- Needed: 1,000,000 a year, one per solar cable connector.
- Job: let a crimped contact be pushed in from the rear at any rotation, then stop it coming back out.
- Datum: a ledge in the plastic housing, facing rearward. Behind it is a plain round seat, 7.35 across and 9.5 long. The ledge is open to 5.96 in the middle.
- The contact is eight-sided, 4.95 over flats. Four rigid barbs, in two opposite pairs, rise 0.4 above its flats; their corners are 2.94 from the axis. Their square backs must come to rest 1.4 behind the ledge.
- Pull on the contact: 50 N, if the cable gland has slipped.
- The ring goes in from the rear and must hold itself there.
- -40 to +85 °C, outdoors, possibly damp.

Catching at any angle calls for springs all round, so the ring is strip rolled to eight flats with a tang on each. It is stamped in a progressive die from 0.2 mm stainless 301.

The tangs are 4.8 long and 1.6 wide, and lean in to 4.95, the contact's own size. A passing barb's corner lifts them by up to 0.46, at about 1.5 × 190,000 × 0.2 × 0.46 / 4.8² = 1,140 MPa, so the strip must be spring-hard. If only two tangs share the pull, each takes 25 N endwise, against a buckling load of some 170 N with its tip resting on the contact.

The ring is 7.41 over its bends, a light press in the seat, and its open seam lets it close. At the rear, eight petals flare out by 0.35. They bite into the plastic if the ring is pulled back, and funnel the contact in. That bite has to be tested at 50 N.

The part in FreeCAD (millimetres):

```python
"""Retaining ring.

X points forward from the petals' rear tips at x = 0; the front end, at x = RING_L, rests on the housing's ledge.
"""

import math

import FreeCAD as App
import Part
from FreeCAD import Vector

SIDES, SLIT = 8, 0.02
RING_R, RING_T, RING_FLAT, RING_L = 3.3, 0.2, 2.05, 8.6
PETAL_L, PETAL_RISE, TANG_X, TANG_L, TANG_W = 1.6, 0.35, 2.4, 4.8, 1.6
SOCKET_R = 2.075
SOCKET_T = 0.4
PETAL = [(PETAL_L, 0), (0, PETAL_RISE)]
TANG = [(TANG_X, 0), (TANG_X + TANG_L, SOCKET_R + SOCKET_T - RING_R)]


def round_axis(count, places=None):
    """All or some of so many even places about the X axis."""
    return [App.Placement(Vector(), App.Rotation(Vector(1, 0, 0), k * 360 / count))
            for k in places or range(count)]


def bend_radius(inside, flat):
    return inside - flat / 2 / math.tan(math.radians(180 / SIDES))


def bend_gap(inside, flat, start, end):
    """The room of the bend between the bottom flat and the next."""
    turn = math.radians(360 / SIDES)
    centre = Vector(start, flat / 2, bend_radius(inside, flat) - inside)
    wedge = Part.makePolygon([
        centre,
        centre + Vector(0, 0, -inside),
        centre + Vector(0, inside * math.sin(turn), -inside * math.cos(turn)),
        centre,
    ])
    return Part.Face(wedge).extrude(Vector(end - start, 0, 0))


def tongue(path, inside, thick, width):
    """A narrow length of strip under the axis, through (x, outward rise) points."""
    points = [Vector(x, -width / 2, -inside - rise) for x, rise in path]
    points += [Vector(x, -width / 2, -inside - thick - rise) for x, rise in path[::-1]]
    return Part.Face(Part.makePolygon(points + points[:1])).extrude(Vector(0, width, 0))


def rounded_prism(radius, flat, start, end):
    """Solid bar with SIDES flats at this radius and rounded bends between them."""
    corner_r = radius / math.cos(math.radians(180 / SIDES))
    angles = [math.radians((k + 0.5) * 360 / SIDES) for k in range(SIDES)]
    points = [Vector(start, corner_r * math.cos(a), corner_r * math.sin(a)) for a in angles]
    bar = Part.Face(Part.makePolygon(points + points[:1])).extrude(Vector(end - start, 0, 0))
    corners = [e for e in bar.Edges if e.BoundBox.XLength > (end - start) / 2]
    return bar.makeFillet(bend_radius(radius, flat), corners)


def sleeve(inside, thick, flat, length, leaf_path):
    """Rolled strip whose flats run on as leaves; the bend after the top flat is left out as the seam."""
    root = leaf_path[0][0]
    seam, leaf = bend_gap(inside, flat, root, length), tongue(leaf_path, inside, thick, flat)
    tube = rounded_prism(inside + thick, flat, root, length)
    tube = tube.cut(rounded_prism(inside, flat, root, length))
    tube = tube.cut([seam.transformed(p.toMatrix()) for p in round_axis(SIDES, [SIDES / 2])])
    tube = tube.multiFuse([leaf.transformed(p.toMatrix()) for p in round_axis(SIDES)])
    return tube.removeSplitter()


def lance(piece, path, flats, inside, thick, width):
    """Shears a tongue from each of these flats of the piece in hand, and raises it along path."""
    slot = tongue([(path[0][0], 0), (path[-1][0] + SLIT, 0)], inside, thick, width + 2 * SLIT)
    raised = tongue(path, inside, thick, width)
    places = round_axis(SIDES, flats)
    piece = piece.cut([slot.transformed(p.toMatrix()) for p in places])
    piece = piece.multiFuse([raised.transformed(p.toMatrix()) for p in places])
    return piece.removeSplitter()


ring = sleeve(RING_R, RING_T, RING_FLAT, RING_L, PETAL)
ring = lance(ring, TANG, range(SIDES), RING_R, RING_T, TANG_W)

result = ring
Part.show(result)
```
